- Closes one upper side of a drinks kiosk, around a service door. Datum: y from the kiosk's front, z from the floor.
- Posts behind it: y 350 to 410, 760 to 820 and 1,285 to 1,345. It screws to the last two with 4.8 mm tapping screws at y 800 and 1,315, z 1,164 and 1,944.
- The window ends at y 385, the cabinet at y 1,345. The deck is at z 1,058, the ceiling's underside at 2,044.5.
- Door leaf: y 414.5 to 778, z 1,110 to 1,950, flush with the wall, 3 mm gap all round.
- Two hinges screw through the wall into the front post at y 399, 25 mm above and below z 1,304 and 1,804.
- An emergency stop and a key switch, both for 22.3 mm holes, at y 870, z 1,400 and 1,330.
- Public indoor use, wiped daily.
- 300 a year, left and right alike if possible.

The posts carry the door, so the wall can be one thin sheet. I use 1.5 mm DC01, laser-cut, folded and powder-coated white. The posts back it at both sides of the opening and at the rear edge.

Above and below the opening no post backs it. There, strips 91 and 49 mm high span the 350 mm between the posts. If someone pushes the middle of the lower one with 100 N, a flat strip would see about 100 × 350 / 4 = 8,750 N·mm on a section modulus of 49 × 1.5² / 6 = 18.4 mm³. That is 476 MPa, and DC01 yields at 280 MPa at most, so the strip would stay bent. The sheet is therefore folded inward along the opening's upper and lower edges, in flanges 15 mm deep from the outer face. That raises the lower strip's section modulus to 96 mm³ and brings the stress down to 91 MPa, and DC01 yields at 140 MPa at least.

The flanges run from y 438 to 750. They start 28 mm behind the front post, because the wall goes in together with its door, 26 mm too far forward, and then slides back to hook the door's lock behind the middle post. At that end the strip is flat, and a bend relief 2 mm wide and 4 mm deep leaves 45 mm of its height. The same push gives 50 × 28 = 1,400 N·mm there, or 83 MPa. A push right at that end is harder on it: 100 × 28 × 322 / 350 = 2,576 N·mm, or 153 MPa. The softest DC01 would then just start to yield, but only at its surface and along the 2 mm of the relief. A flat section folds at 1.5 times the moment that starts it yielding, which is 210 MPa by the same sum.

The sheet runs from y 387 to 1,345 and from z 1,058 to 2,044. That leaves 2 mm to the window and 0.5 mm under the ceiling. The door opening is 369.5 × 846 mm with 2 mm corner radii, which gives the 3 mm gap on every side.

In front of the opening a strip 24.5 mm wide remains. It is slender, but the hinge screws clamp it to the post through four 5.5 mm holes. Four more such holes take the wall's own screws.

All holes go straight through the sheet, so one blank fits either side of the kiosk. Only the flanges differ: they are folded one way for the right wall, which the program draws, and the other way for the left. Cut edges are broken by 0.3 mm before coating, for hands and for paint cover.

The part in CadQuery (millimetres):

```python
"""Side wall."""

import math
import cadquery as cq

CLEAR = {2.5: 2.9, 3: 3.4, 4: 4.5, 5: 5.5, 6: 6.6, 8: 9, 16: 17.5}
EDGE = 0.3
SIDES = (1, -1)


def block(x, y, z):
    """A box between two values on each axis."""
    return cq.Workplane(origin=(x[0], y[0], z[0])).box(x[1] - x[0], y[1] - y[0], z[1] - z[0], centered=False)


def drill(panel, spots, d, depth):
    """Holes through a panel that lies on the YZ plane, at (y, z)."""
    return panel.cut(cq.Workplane("YZ").pushPoints(spots).circle(d / 2).extrude(depth))


def break_edges(panel, t):
    """A panel's cut edges are broken on both faces before it is coated. Screw holes lie under heads, and stay as cut."""
    def across(edge):
        return math.isclose(edge.Length(), t, abs_tol=0.001)

    def screw_hole(edge):
        return edge.IsClosed() and edge.radius() <= CLEAR[8] / 2

    cuts = panel.faces().filter(lambda face: any(map(across, face.Edges())))
    return cuts.edges().filter(lambda edge: not across(edge) and not screw_hole(edge)).chamfer(EDGE)


TAPPING_CLEAR = 5.5
BACK_Y = 1345
SKIN = 1.5
BEND_R = 1.5
FOLD = BEND_R + SKIN
DEEP = 60
DECK_Z = 1058
POST_FOOT_T, TOP_RAIL_Z = 4, 2046
POST_Z = DECK_Z + POST_FOOT_T
CEILING_Z = TOP_RAIL_Z - SKIN
MIDDLE_Y = 790
REAR_POST_Y = BACK_Y - DEEP / 2
WINDOW_END = 385
HINGE_HOLE = 14
HINGE_PITCH = 50
SIDE_DOOR_Z, SIDE_HINGE_Y, SIDE_DOOR_END, DOOR_GAP = (1110, 1950), 413, 778, 3
POST_MIDDLE = (POST_Z + TOP_RAIL_Z) / 2
SIDE_HINGE_ZS = (1304, 1804)

SIDE_WALL_SCREWS = [(y, POST_MIDDLE + k * 390) for y in (MIDDLE_Y + 10, REAR_POST_Y) for k in SIDES]
DOOR_SCREWS = [(SIDE_HINGE_Y - HINGE_HOLE, z + k * HINGE_PITCH / 2) for z in SIDE_HINGE_ZS for k in SIDES]
SWITCH_D = 22
SWITCH_Y = 870
STOP_BUTTON, KEY_SWITCH = ((SWITCH_Y, z) for z in (1400, 1330))
OPENING_Z = (SIDE_DOOR_Z[0] - DOOR_GAP, SIDE_DOOR_Z[1] + DOOR_GAP)
WALL_FLANGE, RELIEF_W = 15, 2
FLANGE_Y = (SIDE_HINGE_Y + 25, MIDDLE_Y - DEEP / 2 - 10)  # clear of the posts, also while the wall slides back into place

part = block((0, SKIN), (WINDOW_END + 2, BACK_Y), (DECK_Z, CEILING_Z - 0.5))
part = part.cut(
    block((0, SKIN), (SIDE_HINGE_Y - DOOR_GAP / 2, SIDE_DOOR_END + DOOR_GAP), OPENING_Z).edges("|X").fillet(2)
)

# Flanges stiffen the strips above and below the opening, with a relief at each end; the left wall's are folded the other way
part = part.cut(
    block((0, SKIN), (FLANGE_Y[0] - RELIEF_W, FLANGE_Y[1] + RELIEF_W), (OPENING_Z[0] - FOLD - 1, OPENING_Z[1] + FOLD + 1))
)
for z, s in zip(OPENING_Z, SIDES):
    tip, root = SKIN - WALL_FLANGE, z - s * 10
    bend_z = z - s * FOLD  # the bend's axis is at (-BEND_R, bend_z)
    diagonal = math.sqrt(0.5)
    flange = (
        cq.Workplane("XZ", origin=(0, FLANGE_Y[0], 0))
        .moveTo(tip, z)
        .lineTo(-BEND_R, z)
        .threePointArc((-BEND_R + FOLD * diagonal, bend_z + s * FOLD * diagonal), (SKIN, bend_z))
        .lineTo(SKIN, root)
        .lineTo(0, root)
        .lineTo(0, bend_z)
        .threePointArc((-BEND_R + BEND_R * diagonal, bend_z + s * BEND_R * diagonal), (-BEND_R, z - s * SKIN))
        .lineTo(tip, z - s * SKIN)
        .close()
        .extrude(-(FLANGE_Y[1] - FLANGE_Y[0]))
    )
    part = part.union(flange)

part = drill(part, SIDE_WALL_SCREWS + DOOR_SCREWS, TAPPING_CLEAR, SKIN)
part = drill(part, [STOP_BUTTON, KEY_SWITCH], SWITCH_D + 0.3, SKIN)
part = break_edges(part, SKIN)

result = part
```
